Design the drawer that carries the control electronics of a radio-controlled craft. It slides through two opposite windows, each 43.5 mm wide and 50 mm high, in a drum of 90 mm outside radius with a 3 mm wall, and rests on their sills. From the drum's axis, with x along the drawer, M2 screws come up through posts at (80, 6) and (-80, -14). It holds a 64 x 32 mm circuit board centred at (-47, 0), with M2 holes on a 56 x 24 mm pattern, and three 20 g rate gyros, 27 x 27 x 16 mm, at (40, 6), (66, 0) and (0, 0). The first gyro lies flat; the second and third stand on edge, with their 16 mm thickness along x and along y. Each gyro must keep its axis, so a reversed drawer is dangerous. One a year.

The drawer must be light, flat and impossible to fit backwards. I laser-cut it from 3 mm plywood, which holds the gyros' tape well, and drill the screw holes in a jig.

It is 186 mm long, so it reaches 3 mm past the drum's outside at each end and lies on both sills. At 40 mm wide it has almost 2 mm each side in the windows. The corners are rounded to 2 mm.

The two post holes sit at different distances from the centre line. Turned end for end, each hole misses its screw by 8 mm, so only the correct way goes together. All screw holes are 2.2 mm for M2.

Under the board I cut a 46 x 24 mm opening with 8 mm corners, inside the four board screws. It takes out about 3 cm3 of wood where nothing bears on it.

CAD program (CadQuery, mm):

```python
"""Gyro tray."""

import cadquery as cq

PLY = 3
M2_CLEAR = 2.2
GYRO_TRAY, TRAY_POSTS = (186, 40), [(80, 6), (-80, -14)]  # a drawer; its two screws meet it one way round only
BOARD_AT = -47
BOARD_HOLES = (56, 24)

window = (
    cq.Workplane("XY", origin=(BOARD_AT, 0, 0))
    .box(BOARD_HOLES[0] - 10, BOARD_HOLES[1], PLY, centered=(True, True, False))
    .edges("|Z")
    .fillet(8)
)

tray = (
    cq.Workplane("XY")
    .box(*GYRO_TRAY, PLY, centered=(True, True, False))
    .edges("|Z")
    .fillet(2)
    .cut(window)
    .faces(">Z")
    .workplane(origin=(BOARD_AT, 0, PLY))
    .rarray(*BOARD_HOLES, 2, 2)
    .hole(M2_CLEAR)
    .faces(">Z")
    .workplane(origin=(0, 0, PLY))
    .pushPoints(TRAY_POSTS)
    .hole(M2_CLEAR)
)

result = tray
```
